Fibre joints in a panel's drawer are laid in this part: 24 of them, each in a protector 45 mm long and 2.4 to 2.6 mm thick, with spare fibre coiled beside them at no less than 30 mm radius. From a point on the drawer's floor midway between two M4 studs 206 mm apart, fibres pass 65 mm in front and loop round 128 mm to each side, then come in at the rear corners, where they must be tied down. A lid rests on top and hooks under each end, 30 mm either side of the middle line, on 45° faces that start 3 mm up; a second unit must stack on the same studs, with 38 mm of height for both and the lid, and 4,000 are needed a year.

Dozens of small holding features in one piece mean a moulding, here in ABS. The tray is 190 × 124 mm and 10 mm high, so two and a lid fit easily in the height. Bosses as tall as the walls sit on the studs and carry the second tray.

Protectors lie at a pitch of 4.1 mm. Each is squeezed by two pairs of jaws set 2.35 mm apart, with a narrower mouth above. A pair is about 4.65 mm wide, more than the pitch, so neighbouring pairs are staggered along the protectors and none serves two.

Curved guides of 45 mm radius keep the coils well above 30 mm, and eight tabs hold the fibres down. The corners are open for the fibres, with slots for ties round the wall beside them.

Openings in the floor under tabs and jaws let the lower mould half form their undersides. With the ledges for the lid sloped at 45°, no side slide is needed.

The part in CadQuery (millimetres):

```python
"""Splice cassette. Splice cassette with 24 places; the fibres enter at its open corners."""

import math
import cadquery as cq

M4 = 4
DRAFT = 0.7
TRAY_L = 190
TRAY_W = 124
TRAY_H = 10
WALL = 1.6
TRAY_STUD_X, TRAY_LUG, BOSS_D = 103, 12, 9  # the studs are long enough for a second cassette, which stands on the bosses of the first
SPLICES = 24
SPLICE_PITCH = 4.1
SPLICE_D = 2.5
SPLICE_Z = 6.6
COMB_X, JAW_L, JAW_T, JAW_TOP, SADDLE_X = (7, 15), 6, 1.1, 9, 20.5
JAW_GAP, BEAD_GAP, BEAD_LOW, BEAD_Z = SPLICE_D - 0.15, SPLICE_D - 0.45, 7, 7.5
JAWS = [(s * COMB_X[k % 2], (k - (SPLICES - 1) / 2) * SPLICE_PITCH) for k in range(SPLICES) for s in (1, -1)]  # staggered: no jaw serves two splices
GUIDE_X, GUIDE_R, GUIDE_ARC = 38, 45, 70
HOLD_L, HOLD_W, HOLD_T = 12, 6, 1.4  # tabs that keep the fibres down
HOLDS = [cq.Location((x, s * (TRAY_W / 2 - WALL), 0), (0, 0, 1), 90 - 90 * s) for s in (1, -1) for x in (-60, 0, 60)] + [cq.Location((s * (TRAY_L / 2 - WALL), 0, 0), (0, 0, 1), -90 * s) for s in (1, -1)]
TIE_X, TIE_W, TIE_IN, TIE_LOW, TIE_TOP = 86, 4, 6, 2.6, 8.8  # at each corner a cable tie passes round the wall
CATCH_Y, CATCH_L, CATCH_Z, CATCH_OUT = 30, 6, 3, 1  # ledges and hooks meet at 45 degrees, so that the lid pulls off
CATCHES = [cq.Location((s * TRAY_L / 2, y, 0), (0, 0, 1), -90 * s) for s in (1, -1) for y in (CATCH_Y, -CATCH_Y)]


def at_places(body, places):
    """Copies of a body at the given places."""
    return cq.Workplane().pushPoints(places).eachpoint(lambda place: body.val().moved(place))


def hold_window():
    """The opening under a fibre tab, through which the mould forms its underside."""
    height = TRAY_H - HOLD_T
    flare = 2 * height * math.tan(math.radians(1))
    return (
        cq.Workplane(origin=(0, -HOLD_W / 2, 0))
        .rect(HOLD_L + 0.4 + flare, HOLD_W + 0.4 + flare)
        .workplane(offset=height)
        .rect(HOLD_L + 0.4, HOLD_W + 0.4)
        .loft(ruled=True)
    )


def tie_windows():
    """The openings in the floor and under the wall, for cable ties."""
    flare = 2 * TIE_LOW * math.tan(math.radians(1))
    window = (
        cq.Workplane()
        .rect(TIE_W + flare, TIE_IN + 3 + flare)
        .workplane(offset=TIE_LOW)
        .rect(TIE_W, TIE_IN + 3)
        .loft(ruled=True)
    )
    y = (TRAY_W - TIE_IN) / 2
    return at_places(window, [(sx * TIE_X, sy * y) for sx in (1, -1) for sy in (1, -1)])


def jaw_window():
    """The room between two jaws, up to their beads, which the mould forms through the floor."""
    slope = math.tan(math.radians(DRAFT))
    return (
        cq.Workplane()
        .rect(JAW_L + 0.4, JAW_GAP + 2 * SPLICE_Z * slope)
        .workplane(offset=BEAD_LOW)
        .rect(JAW_L + 0.4 - 2 * BEAD_LOW * slope, JAW_GAP - 0.01)
        .workplane(offset=BEAD_Z - BEAD_LOW)
        .rect(JAW_L + 0.4 - 2 * BEAD_Z * slope, BEAD_GAP)
        .loft(ruled=True)
    )


def jaw_mouth():
    """The flared entry above the beads of two jaws."""
    height = JAW_TOP - BEAD_Z
    flare = 2 * height * math.tan(math.radians(12))
    return (
        cq.Workplane(origin=(0, 0, BEAD_Z))
        .rect(JAW_L, BEAD_GAP)
        .workplane(offset=height)
        .rect(JAW_L + flare, BEAD_GAP + flare)
        .loft(ruled=True)
    )


def boss():
    """A boss round a stud; its outside and its bore both have draft."""
    height = TRAY_H - WALL
    draft = height * math.tan(math.radians(1))
    bore = M4 / 2 + 0.3
    return (
        cq.Workplane("XZ", origin=(0, 0, WALL))
        .polyline([(bore, 0), (BOSS_D / 2, 0), (BOSS_D / 2 - draft, height), (bore + draft, height)])
        .close()
        .revolve(360, (0, 0, 0), (0, 1, 0))
    )


def guide():
    """A curved guide with round ends."""
    def point(radius, angle):
        a = math.radians(angle)
        return (GUIDE_X + radius * math.cos(a), radius * math.sin(a))

    inner, outer, end = GUIDE_R - WALL / 2, GUIDE_R + WALL / 2, GUIDE_ARC / 2
    return (
        cq.Workplane(origin=(0, 0, WALL))
        .moveTo(*point(outer, -end))
        .threePointArc(point(outer, 0), point(outer, end))
        .tangentArcPoint(point(inner, end), relative=False)
        .threePointArc(point(inner, 0), point(inner, -end))
        .tangentArcPoint(point(outer, -end), relative=False)
        .close()
        .extrude(TRAY_H - WALL, taper=1)
    )


tray = (
    cq.Workplane()
    .box(TRAY_L, TRAY_W, WALL, centered=(True, True, False))
    .edges("|Z")
    .fillet(4)
    .union(cq.Workplane().slot2D(2 * TRAY_STUD_X + TRAY_LUG, TRAY_LUG).extrude(WALL))
    .cut(cq.Workplane().rarray(2 * TRAY_STUD_X, 1, 2, 1).circle(M4 / 2 + 0.3).extrude(WALL))
)

# walls, bosses, and the guides that keep the bend radius
long_walls = (
    cq.Workplane(origin=(0, 0, WALL))
    .rarray(1, TRAY_W - WALL, 1, 2)
    .rect(TRAY_L - 8, WALL)
    .extrude(TRAY_H - WALL, taper=1)
)
end_walls = (
    cq.Workplane(origin=(0, 0, WALL))
    .rarray(TRAY_L - WALL, 1, 2, 1)
    .rect(WALL, TRAY_W - 24)
    .extrude(TRAY_H - WALL, taper=1)
)
tray = tray.union(long_walls).union(end_walls)
tray = tray.union(at_places(boss(), [(TRAY_STUD_X, 0), (-TRAY_STUD_X, 0)]))
tray = tray.union(guide()).union(guide().rotate((0, 0, 0), (0, 0, 1), 180))

# two pairs of springy jaws squeeze each splice
jaws = (
    cq.Workplane(origin=(0, 0, WALL))
    .pushPoints(JAWS)
    .rect(JAW_L, JAW_GAP + 2 * JAW_T + 0.1)
    .extrude(JAW_TOP - WALL, taper=DRAFT)
)
tray = tray.union(jaws)
tray = tray.cut(at_places(jaw_window(), JAWS))
tray = tray.cut(at_places(jaw_mouth(), JAWS))  # their mouths

# saddles under the splices
saddles = (
    cq.Workplane(origin=(0, 0, WALL))
    .rarray(2 * SADDLE_X, 1, 2, 1)
    .rect(1.2, SPLICES * SPLICE_PITCH)
    .extrude(SPLICE_Z - SPLICE_D / 2 - WALL, taper=1)
)
tray = tray.union(saddles)

hold = (
    cq.Workplane(origin=(0, (WALL - HOLD_W) / 2 - 0.25, TRAY_H - HOLD_T))
    .rect(HOLD_L, HOLD_W + WALL - 0.5)
    .extrude(HOLD_T)
)
tray = tray.union(at_places(hold, HOLDS))
tray = tray.cut(at_places(hold_window(), HOLDS))

tray = tray.cut(tie_windows())
tie_notches = (  # the ties lie below the lid
    cq.Workplane(origin=(0, 0, TIE_TOP))
    .rarray(2 * TIE_X, TRAY_W, 2, 2)
    .rect(TIE_W, 4 * WALL)
    .extrude(TRAY_H)
)
tray = tray.cut(tie_notches)

# ledges for the lid's hooks
crest = CATCH_Z + CATCH_OUT
ledge = (
    cq.Workplane("YZ")
    .polyline([(-0.5, CATCH_Z - 0.5), (CATCH_OUT, crest), (CATCH_OUT, crest + 0.5), (-0.5, crest + 3.5)])
    .close()
    .extrude(CATCH_L / 2, both=True)
)
tray = tray.union(at_places(ledge, CATCHES))

result = tray
```
